The belly of a robot's wrist is open, with plugs and wires that stand up to 10 mm above its flat face. The missing piece is a lid.

The face lies 27 mm from the swing axis and parallel to it. On the face, y runs along the axis and z toward the tool; zero is opposite the axis. The wrist swings between cheeks at y = ±28.5, over a floor part that comes within 46.5 mm of the axis, so the lid must stay inside both limits. A step of the wrist closes the face at z = 30.5. M3 threads, 6 mm deep, are at (±15, 17) and (17, −17). The wrist body is black, and the lid is rubbed and scratched by customers' parts. 1,200 a year, one per robot.

The swing limits shape this lid. It is 55 mm wide, 1 mm clear of each cheek, and its back is a 42 mm radius round the axis, which flattens toward the tool. The farthest corner is about 45.5 mm from the axis. The front corners are bevelled. With a 2 mm wall there is 13 mm of depth inside at the middle, enough for plugs and wires.

It is injection moulded in black PC-ABS and left unpainted: the colour goes right through, so scratches hardly show. The sides taper 3° to leave the mould.

Tall bosses stand on the face and carry the three screw heads 9 mm up, where they can be seen and reached. The heads' edges stand up to about 2 mm proud of the curved back, still well inside the swing limit. Outer edges have a 2 mm radius, inner ones 1.3 mm. PC-ABS can crack from a sharp inside corner, so the roots of the bosses, where they meet the lid's back, have a 0.5 mm radius, and the feet of the screw recesses 0.2 mm, which is all that the screw heads leave room for. The recesses' mouths are sharp, but they are outside corners, which carry little stress.

CAD program (build123d, mm):

```python
"""Wrist cover. The origin lies on the swing axis, and the wrist's face is at x = 27; y and z run as on the face."""

import math
from functools import cache
from types import SimpleNamespace as Sizes
from build123d import *

MIDDLE = (0, 0)
DRAFT = 1.5
WRIST_HALF = 27.5
WRIST_R = 42
BELLY_SEAT = 27
BELLY_FRONT = 30.5
BELLY_SCREWS = [(-15, 17), (15, 17), (17, -17)]
COVER_WALL = 2
COVER_BLEND = 1.3  # inside, where walls meet: over half of the thickest wall
BOSS_BLEND, RECESS_BLEND = 0.5, 0.2  # at the root of a screw boss; at the foot of its recess, beside the screw's head
SEAT = {"cap": 2.5, "shoulder": 3, "arm": 4, "forearm": 3.5, "wrist": 9}  # from the rim of a cover to the heads of its screws


def normal(way):
    return Vector(*[(1 if way[0] == "+" else -1) * (axis == way[1]) for axis in "XYZ"])


def point(way, level, at):
    place = "XYZ".index(way[-1])
    return Vector(*at[:place], level, *at[place:])


def spot(way, level, at=MIDDLE):
    """A place on a face, with z out of it."""
    return Plane(point(way, level, at), x_dir=(0, 1, 0) if way[1] == "X" else (1, 0, 0), z_dir=normal(way)).location


def spots(way, level, points):
    return [spot(way, level, at) for at in points]


def across(axis, level):
    """The sketch plane square to an axis."""
    return {"X": Plane.YZ.offset(level), "Y": Plane.XZ.offset(-level), "Z": Plane.XY.offset(level)}[axis]


def oblong(width, height, radius, at=MIDDLE):
    with BuildSketch() as sketch:
        with Locations(at):
            if 2 * radius >= min(width, height):
                SlotOverall(max(width, height), min(width, height), rotation=90 * (height > width))
            elif radius:
                RectangleRounded(width, height, radius)
            else:
                Rectangle(width, height)
    return sketch.sketch


def outline(points, radius=0):
    with BuildSketch() as sketch:
        with BuildLine():
            Polyline(*points, close=True)
        make_face()
        if radius:
            fillet(sketch.vertices(), radius)
    return sketch.sketch


def prism(axis, sketch, start, end, taper=0, rounding=0):
    """A sketch extruded along an axis, narrowing by taper degrees, its far edge rounded."""
    way = normal(("+" if end > start else "-") + axis)
    with BuildPart() as part:
        for face in (across(axis, start) * sketch).faces():
            extrude(face, abs(end - start), dir=way)
        if taper:
            draft([face for face in part.faces() if abs(face.normal_at().dot(way)) < 0.01], Plane(point(axis, start, MIDDLE), z_dir=way), taper)
        if rounding:
            fillet(part.faces().sort_by(Axis((0, 0, 0), way))[-1].edges(), rounding)
    return part.part


def revolved(points, radius=0):
    """A solid of revolution about z from (radius, z) points."""
    with BuildPart() as part:
        revolve(Plane.XZ * outline(points, radius), Axis.Z)
    return part.part


def block(x, y, z):
    """A box between limits."""
    return Solid.make_box(x[1] - x[0], y[1] - y[0], z[1] - z[0], Plane((x[0], y[0], z[0])))


def is_corner(edge, part):
    normals = [face.normal_at(edge @ 0.5) for face in part.faces() if edge in face.edges()]
    return normals[0].get_angle(normals[-1]) > 10


def blended(shape, way, level, radius=COVER_BLEND):
    """A cover's room or outside, with all corners above its rim rounded."""
    with BuildPart() as part:
        add(shape)
        fillet([e for e in part.edges() if (e @ 0.5 - point(way, level, MIDDLE)).dot(normal(way)) > 0.1 and is_corner(e, part)], radius)
    return part.part


def rooted(room, way, places):
    """A cover's room from which the bosses are cut, with a radius at the root of each."""
    def on_boss(edge, place):
        away = edge @ 0.5 - place.position
        return away.dot(normal(way)) > 0.1 and away.cross(normal(way)).length < 5.3

    with BuildPart() as part:
        add(room)
        fillet([e for e in part.edges() if any(on_boss(e, place) for place in places) and is_corner(e, part)], BOSS_BLEND)
    return part.part


def cover(way, level, outside, hollow, screws, seat, gate, facing="-Z", notches=()):
    """A shell that lies on a face, with a flat on its rim for the gate, and bosses and recesses for M3 screws whose heads bear at the height seat."""
    gate = Plane(point(way, level, gate), x_dir=normal(facing), z_dir=normal(way))
    outside += gate * block((-1.2, 0.05), (-2.2, 2.2), (0, 1.4))
    places = spots(way, level, screws)
    boss = revolved([(0, -1), (4.5, -1), (5.3, 30), (0, 30)])
    recess = revolved([(0, 0), (1.7, 0), (1.8, seat), (3.1, seat), (3.6, 30), (0, 30)])
    recess = recess.solid().fillet(RECESS_BLEND, recess.edges().sort_by_distance((0, 3.1, seat))[:1])
    if notches:
        places = [place * Rot(0, 0, angle if way[0] == "-" else -angle) for place, angle in zip(places, notches)]
        boss = prism("Z", oblong(19.6, 9.6, 5, (5, 0)), -1, 30, -DRAFT)
        recess += prism("Z", oblong(16.8, 6.8, 4, (5, 0)), seat, 31, -DRAFT)
    return Sizes(way=way, gate=gate, outside=outside, room=rooted(hollow.cut(*[p * boss for p in places]), way, places), recesses=[p * recess for p in places])


@cache
def wrist_cover():
    def shell(wall):
        r = WRIST_R - wall
        with BuildPart() as part:
            with BuildSketch(Plane.XZ):
                with Locations((-20 * math.sin(math.radians(16)), 20 * math.cos(math.radians(16)))):
                    SlotCenterToCenter(40, 2 * r, rotation=106)
            extrude(amount=40, both=True)
            add(prism("X", oblong(2 * (WRIST_HALF - wall), 2 * (BELLY_FRONT - 1 - wall), 4 - wall, (0, 0.5)), BELLY_SEAT, 45, 3), mode=Mode.INTERSECT)
            for side in (1, -1):  # the front corners are bevelled
                split(bisect_by=Plane((BELLY_SEAT + 4, side * 22, BELLY_FRONT - 1), z_dir=(1, side * 0.5, 0.9)).offset(-wall), keep=Keep.BOTTOM)
        return part.part

    rim = "+X", BELLY_SEAT
    return cover(*rim, blended(shell(0), *rim, COVER_WALL), blended(shell(COVER_WALL), *rim), BELLY_SCREWS, SEAT["wrist"], (-WRIST_HALF, 0), "-Y")


shell = wrist_cover()

with BuildPart() as part:
    add(shell.outside)
    add(shell.room, mode=Mode.SUBTRACT)
    add(shell.recesses, mode=Mode.SUBTRACT)

result = part.part
```
